An acrylic pane, 510 mm wide and 4 mm thick, hangs from the lip of a machine's roof. Six M3 studs come through it in a row, 90 mm apart, 6 mm below its top edge. The middle two pass round 5 mm holes; the outer four pass slots of 5 x 7 mm, lengthwise, because the acrylic grows and shrinks between -20 and 60 °C.

We need something between pane and nuts that spreads the clamping. The studs stand 10 mm out of the lip, and the nuts are 2.4 mm high. It shouldn't show above the pane's top edge. Someone may push on the pane with 30 N; assume that all of it lands midway between two studs. 500 a year, behind the roof's lip, indoors.

An M3 nut is 5.5 mm across flats, so on a 5 mm slot it would bite into the edges and stop the pane from sliding. One continuous strip bridges all six openings.

It is laser-cut from 2 mm aluminium sheet and powder coated: 470 x 11 mm, with 3.4 mm holes at the studs. The width leaves 3 mm of contact above and below each slot, and keeps the strip 0.5 mm below the pane's top edge.

For 30 N midway between studs, taken as simply supported, the moment is 30 x 90 / 4 = 675 N mm. Over 11 x 2² / 6 = 7.3 mm³ that gives 92 MPa, about half of the sheet's yield strength.

Pane, strip and nut add up to 4 + 2 + 2.4 = 8.4 mm, so the 10 mm studs reach right through the nuts.

The model, in CadQuery:

```python
"""Pane strip. Clamps the upper pane against the roof's lip.
x = 0 is the pane's middle, y = 0 its back, on which the strip lies, and z runs up the pane, whose top edge is at z = 518."""

import cadquery as cq

CLEAR = {1.6: 1.8, 2: 2.4, 2.5: 2.9, 3: 3.4, 4: 4.5, 5: 5.5}
SHEET = 2
PANE_STUDS = [(90 * k - 225, 512) for k in range(6)]
PANE_STRIP_W = 11

bar = (
    cq.Workplane("XZ")
    .center(0, PANE_STUDS[0][1])
    .rect(2 * PANE_STUDS[-1][0] + 20, PANE_STRIP_W)
    .extrude(-SHEET)
    .edges("|Y")
    .fillet(2)
)
holes = cq.Workplane("XZ").pushPoints(PANE_STUDS).circle(CLEAR[3] / 2).extrude(-SHEET)

result = bar.cut(holes)
```
